A telescope's fork turns on two opposed tapered roller bearings. This part is the fixed axle inside them. Heights count from the base disc's seat.

- Disc: eight tapped M12 holes and two 10 mm dowels, all on a 248 mm circle.
- Bearings: bore 193.675 mm, 50.8 mm wide, at heights 60 to 110.8 and 163.2 to 214. A 0.5 mm seal disc lies under the lower one and another on the upper one.
- A clamping ring presses on the upper seal disc. It has six M8 screws on a 168 mm circle and a 144 mm pilot 6 mm long. A 1 mm shim, picked to measure, goes between ring and axle.
- A magnet ring of 300 mm bore surrounds the foot.
- Cables need a 115 mm hole.
- Load: 22 kN downward, 1.3 kNm tipping.
- Outdoors under a dome, -20 to +35 °C.
- Six a year.

Stiffness and true seats matter here, not strength. With a 193.7 mm seat and a bore of up to 136 mm, 1.3 kNm gives only about 2.4 MPa. I turn it from thick C45 tube, which saves boring the 132 mm cable hole from solid, and grind the bearing seat in one pass for both bearings, 0.03 mm over their bore.

The 290 mm flange fits inside the magnet ring with 5 mm all round. It is 20 mm thick, and the M12 heads clear the body by 9 mm. The shoulder stands at 59.5 mm, so that the seal disc brings the lower bearing to 60. No grinding wheel can leave a sharp corner there: its radius would hold up the seal disc, whose bore clears the seat by only 0.1 mm all round. So a relief groove 3 mm wide and 0.4 mm deep parts the seat from the shoulder, and the wheel runs out over it. The turning tool may leave a radius of at most 0.4 mm in the groove's corner, which then ends level with the seat. The groove doesn't centre the seal disc, so the fitter sets it even all round before the lower bearing goes on. The top ends at 213.5 mm: with the 1 mm shim, the ring then just meets the upper seal disc, and a thinner shim adds preload. A recess 144 mm wide and 6 mm deep centres the ring.

The dowel holes are reamed last, together with the disc's. Blackening doesn't change the fits, but it keeps rust off only under a film of oil or wax, so the faces that stay open get a coat of rust-preventive wax before assembly.

The part in build123d (millimetres):

```python
"""Spindle."""

import math
from build123d import *

def sin(degrees):
    return math.sin(math.radians(degrees))


def cos(degrees):
    return math.cos(math.radians(degrees))


def polar(r, degrees):
    return r * cos(degrees), r * sin(degrees)


def ring_of(r, count, first=0):
    return [polar(r, first + 360 * k / count) for k in range(count)]


def at_z(spots, z):
    return [(x, y, z) for x, y in spots]


DOWN = (0, 0, -1)
CLEAR = {3: 3.4, 4: 4.5, 5: 5.5, 6: 6.6, 8: 9, 10: 11, 12: 13.5}  # ISO 273
LEAD_IN = 0.6
SHIM_T = 1
MAGNET_RING_T = 14
STATOR_IRON_T = 11
WINDING_T = 24
AIR_GAP = 3
MAGNET_T = 8
MOTOR_STACK = MAGNET_RING_T + MAGNET_T + AIR_GAP + WINDING_T + STATOR_IRON_T
PIER_Z = 595
DISC_T = 50
DISC_TOP = PIER_Z + DISC_T
SEAT_D = 2
SEAT_Z = DISC_TOP - SEAT_D
TAPER_BORE_R = 193.675 / 2
CONE_SEAT_R = TAPER_BORE_R + 0.015
UNDERCUT_D, UNDERCUT_L = 0.4, 3  # the grinding wheel runs out here; radius in the corner 0.4 at most
SPINDLE_FLANGE_T = 20
SPINDLE_BORE_R = 66
HUB_H = 157
PRELOAD_PILOT_R = 72
PRELOAD_PILOT_L = 6
NILOS_T = 0.5
SPINDLE_SCREWS = ring_of(124, 8)
SPINDLE_DOWELS = ring_of(124, 2, 22.5)
PRELOAD_SCREWS = ring_of(84, 6)
HUB_Z = SEAT_Z + MOTOR_STACK
HUB_TOP = HUB_Z + HUB_H
CONE_TOP = HUB_TOP - 3
PRELOAD_Z = CONE_TOP + NILOS_T


def drill(d, depth, mouths, way=DOWN):
    """Holes in the piece at hand."""
    with Locations(*[Location(Plane(m, z_dir=way)) for m in mouths]):
        Cylinder(d / 2, depth, align=(Align.CENTER, Align.CENTER, Align.MIN), mode=Mode.SUBTRACT)


def anticlockwise(points):
    return points if sum(a[0] * b[1] - a[1] * b[0] for a, b in zip(points, points[1:] + points[:1])) > 0 else points[::-1]


def outline(points, mode=Mode.ADD):
    Polygon(*anticlockwise(list(points)), align=None, mode=mode)


def near(sketch, spots, within=3):
    """The sketch's corners at those spots."""
    return [v for v in sketch.vertices() if any(math.dist((v.X, v.Y), s) < within for s in spots)]


def section(points, lead_in=LEAD_IN):
    """A turned piece's half section from (radius, z), with a lead-in on each square outer corner."""
    p = anticlockwise(list(points))
    square = [b for a, b, c in zip(p[-1:] + p, p, p[1:] + p[:1])
              if b[0] and (a[0] == b[0] and b[1] == c[1] or a[1] == b[1] and b[0] == c[0]) and (b[0] - a[0]) * (c[1] - b[1]) > (b[1] - a[1]) * (c[0] - b[0])]
    with BuildSketch(Plane.XZ) as half:
        outline(p)
        chamfer(near(half, square, 0.01), lead_in)
    return half.sketch


top, shoulder = PRELOAD_Z - SHIM_T - SEAT_Z, MOTOR_STACK - NILOS_T
with BuildPart() as spindle:
    revolve(section([(SPINDLE_BORE_R + 2, 0), (145, 0), (145, SPINDLE_FLANGE_T), (106, SPINDLE_FLANGE_T), (106, shoulder), (CONE_SEAT_R - UNDERCUT_D, shoulder), (CONE_SEAT_R - UNDERCUT_D, shoulder + UNDERCUT_L / 2), (CONE_SEAT_R, shoulder + UNDERCUT_L), (CONE_SEAT_R, top), (PRELOAD_PILOT_R, top),
                     (PRELOAD_PILOT_R, top - PRELOAD_PILOT_L), (SPINDLE_BORE_R, top - PRELOAD_PILOT_L), (SPINDLE_BORE_R, 100), (SPINDLE_BORE_R + 2, 100)]))
    drill(CLEAR[12], SPINDLE_FLANGE_T, at_z(SPINDLE_SCREWS, SPINDLE_FLANGE_T))
    drill(10, SPINDLE_FLANGE_T, at_z(SPINDLE_DOWELS, SPINDLE_FLANGE_T))
    drill(8, 22, at_z(PRELOAD_SCREWS, top))

result = spindle.part
```
